The last piece of a desktop robot arm: it turns with the final joint and carries the tool. Heights run down from the joint's output face.

- Output: six M3 threads on Ø25 from 0°, an Ø3 dowel at 30°, and an Ø15.96 pilot standing 2 mm out.
- Round it, not turning: a bearing flange Ø68, 1 mm above the datum, and the Ø74 wrist casing, ending 3.6 mm above. A dimple in the casing at -135° marks the joint's zero and needs a mate on this part.
- Tool side: ISO 9409-1-50-4-M6, recess Ø31.5 × 6.
- Inside: a ring-shaped board Ø68/Ø36, cut straight 28 mm from the axis at the key and open 12 mm wide at the socket. It lies on 1 mm spacers, with two M2.5 screws on Ø60 at 0° and 180°.
- In the side: a push key 21.9 × 9.4 mm, 7.5 deep, and opposite it a socket Ø10 × 10.
- Cables: one 2.2 mm cable goes on to the tool, another from the centre to the board.

Keep the tool face within 20 mm of the output. Loads are 19 N m about the axis and 0.7 N m of bending. 50 a year.

Most of the part is round, so it is turned from 6061 aluminium; the board's pocket, cable slot and key seat are then milled. The outside is Ø74, like the casing.

The tool face lies 16.5 mm below the output. A rim reaches 3 mm up round the bearing flange with 0.75 mm of room and stops 0.6 mm short of the casing, which hides the joint.

The output screws go in from the tool side. Their heads lie in Ø6.2 counterbores, 3.1 mm deep under the recess's floor, so the standard recess stays free. At 19 N m each screw's share is 19 / (6 × 0.0125) = 253 N.

The Ø69 board pocket leaves a 9 mm floor, which gives the M6 threads 1.5 diameters. At the key the pocket has a flat, so 3.5 mm of wall remains round it. A 6 mm slot, between two screws and 60° from the dowel, leads the second cable to the board.

CAD program (CadQuery, mm):

```python
"""Tool flange: z = 0 is the tool face, and z runs up to the joint's output face at 16.5.

The output's angles count as seen from the tool, so its dowel at 30 degrees stands at -30 in XY."""

import math
import cadquery as cq

WRIST_LENGTH = 61.5
TAP_DRILL = {2: 1.6, 2.5: 2.05, 3: 2.5, 4: 3.3, 5: 4.2, 6: 5}
PITCH = {2: 0.4, 2.5: 0.45, 3: 0.5, 4: 0.7, 5: 0.8, 6: 1}
CLEAR = {2: 2.4, 2.5: 2.9, 3: 3.4, 4: 4.5, 5: 5.5, 6: 6.6}
DRILL_POINT = 118
EASY = 0.02
LEAD = 0.5  # lead-in chamfers
SCREW, OUT_PCD = 3, 25
DOWEL_D = 3
DOWEL_ANGLE = 30
PILOT_D = 16
MARK_D = 2
MARK_DEPTH = 0.6
MARK_FROM_EDGE = 3
TOOL_MARK = -135
J6_OUT = -45
TOOL_D, TOOL_HEIGHT, TOOL_BORE, TOOL_FLOOR, TOOL_BOSS = 74, 19.5, 69.5, 9, 34
TOOL_TOP = WRIST_LENGTH + J6_OUT
ISO_PCD, ISO_RECESS, ISO_RECESS_DEPTH, ISO_DOWEL = 50, 31.5, 6, 6
TOOL_COUNTERBORE, TOOL_HEAD_SEAT = 6.2, 9.1  # the screw heads lie under the recess's floor, just inside its wall
BUTTON = (22, 9.5)
BUTTON_CORNER = 4
BUTTON_Z = 9.5
BUTTON_BACK = 29
BUTTON_FLAT, BUTTON_FLAT_WIDTH = 34.5, 12  # the flat that the key stands in
TOOL_POCKET_D, TOOL_POCKET_FLAT, TOOL_POCKET_CORNER = 69, 31, 5  # the board's room leaves a wall behind that flat
TOOL_SOCKET_D = 10
TOOL_SOCKET_Z = 11
TOOL_SOCKET_BACK = 27
TOOL_BOARD_PCD = 60
TOOL_SLOT = 6
TOOL_SLOT_ANGLE = 30
TOOL_SLOT_FLOOR = 9.5


def at_angle(radius, angle):
    return radius * math.cos(math.radians(angle)), radius * math.sin(math.radians(angle))


def level(z):
    """A workplane at height z."""
    return cq.Workplane("XY", origin=(0, 0, z))


def drill(d, depth):
    """A drill that enters at the origin along -z, depth to the full diameter."""
    r = d / 2
    point = r / math.tan(math.radians(DRILL_POINT / 2))
    return (
        cq.Workplane("XZ")
        .polyline([(0, 1), (r, 1), (r, -depth), (0, -depth - point)])
        .close()
        .revolve(360, (0, 0, 0), (0, 1, 0))
    )


# turned body
recess_r, tool_r, bore_r, pilot_r = ISO_RECESS / 2, TOOL_D / 2, TOOL_BORE / 2, PILOT_D / 2
flange = (
    cq.Workplane("XZ")
    .polyline([
        (recess_r, LEAD), (recess_r + LEAD, 0),
        (tool_r - 0.8, 0), (tool_r, 0.8),
        (tool_r, TOOL_HEIGHT - LEAD), (tool_r - LEAD, TOOL_HEIGHT),
        (bore_r + 0.3, TOOL_HEIGHT), (bore_r, TOOL_HEIGHT - 0.3),
        (bore_r, TOOL_TOP),
        (pilot_r + LEAD, TOOL_TOP), (pilot_r, TOOL_TOP - LEAD),
        (pilot_r, ISO_RECESS_DEPTH + LEAD), (pilot_r + LEAD, ISO_RECESS_DEPTH),
        (recess_r, ISO_RECESS_DEPTH),
    ])
    .close()
    .revolve(360, (0, 0, 0), (0, 1, 0))
)

# room for the board, round the boss
room_height = TOOL_TOP - TOOL_FLOOR
room = (
    level(TOOL_FLOOR)
    .circle(TOOL_POCKET_D / 2)
    .extrude(room_height)
    .intersect(
        cq.Workplane("XY", origin=(0, -TOOL_POCKET_FLAT, TOOL_FLOOR))
        .box(TOOL_D, TOOL_D, room_height, centered=(True, False, False))
    )
    .edges("|Z").edges("<Y").fillet(TOOL_POCKET_CORNER)
    .cut(level(TOOL_FLOOR).circle(TOOL_BOSS / 2).extrude(room_height))
)
flange = flange.cut(room)

# slot through the boss
slot = (
    level(TOOL_SLOT_FLOOR)
    .box(TOOL_BOSS / 2 + 2, TOOL_SLOT, TOOL_TOP - TOOL_SLOT_FLOOR, centered=(False, True, False))
    .rotate((0, 0, 0), (0, 0, 1), TOOL_SLOT_ANGLE)
)
flange = flange.cut(slot)

# button and its flat
flat = (
    cq.Workplane("XZ", origin=(0, -BUTTON_FLAT, BUTTON_Z))
    .rect(TOOL_D, BUTTON_FLAT_WIDTH)
    .extrude(10)
)
button = (
    cq.Workplane("XZ", origin=(0, -BUTTON_BACK, BUTTON_Z))
    .placeSketch(cq.Sketch().rect(*BUTTON).vertices().fillet(BUTTON_CORNER))
    .extrude(10)
)
flange = flange.cut(flat).cut(button)

# tool face: threads stand at their major diameter
tool_screws = level(0).polarArray(ISO_PCD / 2, 45, 360, 4).circle(6 / 2).extrude(TOOL_FLOOR + 2)
tool_dowel = level(0).center(ISO_PCD / 2, 0).circle(ISO_DOWEL / 2).extrude(TOOL_FLOOR + 0.8)
flange = flange.cut(tool_screws).cut(tool_dowel)

# joint: screws with their heads in the recess, and a dowel
joint_screws = (
    level(ISO_RECESS_DEPTH)
    .polarArray(OUT_PCD / 2, 0, 360, 6)
    .circle(CLEAR[SCREW] / 2)
    .extrude(TOOL_TOP - ISO_RECESS_DEPTH)
)
screw_heads = (
    level(ISO_RECESS_DEPTH)
    .polarArray(OUT_PCD / 2, 0, 360, 6)
    .circle(TOOL_COUNTERBORE / 2)
    .extrude(TOOL_HEAD_SEAT - ISO_RECESS_DEPTH)
)
joint_dowel = drill(DOWEL_D + EASY, 5.5 + 0.8).translate((*at_angle(OUT_PCD / 2, -DOWEL_ANGLE), TOOL_TOP))
flange = flange.cut(joint_screws).cut(screw_heads).cut(joint_dowel)

# board screws
board_screw = drill(TAP_DRILL[2.5], round(5 + 3 * PITCH[2.5], 1)).union(
    cq.Workplane("XY").circle(2.5 / 2).extrude(-5)
)
for x in (TOOL_BOARD_PCD / 2, -TOOL_BOARD_PCD / 2):
    flange = flange.cut(board_screw.translate((x, 0, TOOL_FLOOR)))

# zero mark, a dimple in the round face
mark = (
    drill(MARK_D, MARK_DEPTH)
    .rotate((0, 0, 0), (0, 1, 0), 90)
    .translate((TOOL_D / 2, 0, TOOL_HEIGHT - MARK_FROM_EDGE))
    .rotate((0, 0, 0), (0, 0, 1), -TOOL_MARK)
)

# socket
socket = (
    drill(TOOL_SOCKET_D, TOOL_D / 2 - TOOL_SOCKET_BACK + 0.8)
    .rotate((0, 0, 0), (1, 0, 0), -90)
    .translate((0, TOOL_D / 2, TOOL_SOCKET_Z))
)

result = flange.cut(mark).cut(socket)
```
